A robot's vertical arm is an open aluminium tube. Its lower end needs a foot from which an air cylinder and the wrist below it can hang.

- Tube: 60 × 60 mm outside, 53 × 46 mm inside, 6061-T6, weldable before it is coated.
- Cylinder: 54.5 mm square, with four through holes on a 38 mm square to ISO 21287, centred on the tube. Long M5 studs pass through it and hold the wrist's housing too. They are screwed in from below; the tube's inside can't be reached.
- Wrist and load weigh 7 kg. For an emergency stop, reckon with 320 m/s², so they pull with 2.2 kN. As 6 kg of that hangs 86 mm off the axis, there is also a moment of 165 N·m.
- The foot is lifted with the arm, so it should be light.
- Yearly need: 400.

Nobody can hold a nut inside the tube, so the foot itself must have the threads. A flat plate of 66 × 66 × 10 mm does this, with four M5 threads on the 38 mm square. It is the tube's own alloy, 6061-T6, because it is welded on. The plate stands 3 mm past the tube all round, which gives the fillet weld a ledge.

In the emergency stop a stud carries 165 / (2 × 0.038) + 2,200 / 4 = 2.7 kN. It pulls the plate away from the tube's end, so the plate hangs on the weld round the tube's outside. The studs stand 19 mm from the middle and the weld 30 mm, so the plate bends over 11 mm. Spread over 20 mm of width, that is about 90 MPa. Welding softens the alloy near there, so this is the spot to test.

Softened 6061 yields at about 115 MPa. A plate of 6 mm would be about 45 g lighter, but stressed to about 250 MPa, over twice what it bears; hence the 10 mm. The cylinder and wrist hang 4 mm lower for it, so the wrist's designer is asked to lengthen the studs by as much, from 97 to 101 mm.

The outline, with 4 mm corners, is laser cut. The threads are drilled and tapped after welding, so that they are true to the arm and not to a plate that has moved. There is also an 8 mm hole in the middle.

CAD program (CadQuery, mm):

```python
"""Arm foot."""

import cadquery as cq

ARM_FOOT = (66, 10)
CYLINDER_HOLES = 38

side, t = ARM_FOOT
result = (
    cq.Workplane("XY")
    .box(side, side, t, centered=(True, True, False))
    .edges("|Z")
    .fillet(4)
    .translate((0, 0, -t))
    .faces(">Z")
    .workplane(origin=(0, 0, 0))
    .rarray(CYLINDER_HOLES, CYLINDER_HOLES, 2, 2)  # ISO 21287 hole square
    .hole(5)
    .faces(">Z")
    .workplane(origin=(0, 0, 0))
    .hole(8)
)
```
